- Closes the front of a hydraulic cylinder that moves an injection unit, and guides and seals its rod.
- Datum: the cylinder tube's front face, on its axis.
- Tube: thread M90 x 2, 45 mm deep, then an 80 mm bore. An O-ring in its face seals out to 113 mm diameter.
- Rod: 49.94 mm, chromed, 150 mm/s. Bought seal 50 x 60 x 8 and wiper 50 x 58 x 6.
- Oil at up to 215 bar enters from below through a G3/8 port, 14 mm ahead of the datum and 72 mm below the axis.
- The piston stops against this part, and the oil must be able to move it off again.
- Room: a tie bar comes within 65 mm ahead of the datum.
- Assembled with a hook spanner.
- 240 a year.

This one part is plug, bearing, seal carrier and oil inlet. I turn it from ductile iron, because the chromed rod can run directly in iron, with 0.06 mm of play and no separate bush.

The head is 148 mm across, so it covers the O-ring, and 55 mm long, which leaves 10 mm to the tie bar. From the front it holds the wiper, a 50 mm guide bore with the seal's groove in it, and then a 60 mm bore.

That wider bore starts where the G3/8 port enters and leads the oil along the rod. With the piston resting on the gland, oil still reaches a ring of 60/50 mm, 864 mm², and pushes it off.

The M90 x 2 spigot is 42 mm long, 3 mm less than the tube's thread is deep. At 45 mm it would have no room at its end: its 87 mm tip could meet the step to the 80 mm bore before the head seats on the tube's face, and the O-ring would then leak. The piston stops against the spigot's end, 3 mm ahead of that step; its seal begins 14 mm behind its face, and so stays in the 80 mm bore. Pressure out to the O-ring gives 21.5 × 8,065 = 173 kN. Even if all of it pulled on the spigot's 87/60 mm relief, the stress would be 56 N/mm². A 10 mm hole takes the hook spanner.

The part in OpenSCAD (millimetres):

```openscad
// Rod gland.

$fn = 180;
eps = 0.01;

G3_8 = 16.66;  // pipe thread, ISO 228
G3_8_PITCH = 1.337;
STUD_L = 12;
PORT_DEPTH = STUD_L + ceil(3 * G3_8_PITCH);

TUBE_SEAT = 150;
CARRIAGE_ROD_D = 50;
PLUG_THREAD = 90;
PLUG_PITCH = 2;
PLUG_L = 42;  // 3 less than the tube's thread is deep, so that the head seats first
ROD_GLAND_T = 55;
ROD_SEAL = [CARRIAGE_ROD_D - 0.06, 60, 8];  // inside, outside, width
ROD_WIPER = [CARRIAGE_ROD_D, 58, 6];
ROD_SEAL_X = -38;
ROD_PORT = [-14, 0, -72];
HOOK_D = 10;  // a hole for the hook spanner

// The threaded end has a relief at the shoulder and a chamfer at its tip.
core = PLUG_THREAD - 1.5 * PLUG_PITCH;

// Turned profiles: [position, diameter]
ROD_GLAND = [
    [-ROD_GLAND_T, TUBE_SEAT - 22],
    [10 - ROD_GLAND_T, TUBE_SEAT - 2],
    [0, TUBE_SEAT - 2],
    [0, core],
    [2 * PLUG_PITCH, core],
    [2 * PLUG_PITCH, PLUG_THREAD],
    [PLUG_L - (PLUG_THREAD - core) / 2, PLUG_THREAD],
    [PLUG_L, core]
];
ROD_GLAND_BORE = [
    [-ROD_GLAND_T - eps, ROD_WIPER[1]],
    [ROD_WIPER[2] - ROD_GLAND_T, ROD_WIPER[1]],
    [ROD_WIPER[2] - ROD_GLAND_T, CARRIAGE_ROD_D],
    [-22, CARRIAGE_ROD_D],
    [-22, 60],
    [PLUG_L + eps, 60]
];

// A solid of revolution about x through [position, diameter].
module turned(profile) {
    rotate([0, 90, 0])
        rotate_extrude()
            polygon(concat(
                [[0, profile[0][0]]],
                [for (p = profile) [p[1] / 2, p[0]]],
                [[0, profile[len(profile) - 1][0]]]
            ));
}

// A seal's groove of rectangular section.
module seal_room(seal, x) {
    translate([x, 0, 0])
        rotate([0, 90, 0])
            difference() {
                cylinder(d = seal[1], h = seal[2]);
                translate([0, 0, -eps])
                    cylinder(d = seal[0], h = seal[2] + 2 * eps);
            }
}

// A pipe-thread port, ISO 1179, with its spot face and the passage behind it.
module port(size, diameter, depth) {
    translate([0, 0, -5])
        cylinder(d = 26, h = 5);
    translate([0, 0, -1])
        cylinder(d = size, h = PORT_DEPTH + 1);
    translate([0, 0, -2])
        cylinder(d = diameter, h = depth + 2);
}

difference() {
    turned(ROD_GLAND);
    turned(ROD_GLAND_BORE);
    seal_room(ROD_SEAL, ROD_SEAL_X);
    translate(ROD_PORT)
        port(G3_8, 10, 50);
    translate([-22, TUBE_SEAT / 2, 0])
        rotate([90, 0, 0])
            cylinder(d = HOOK_D, h = HOOK_D);
}
```
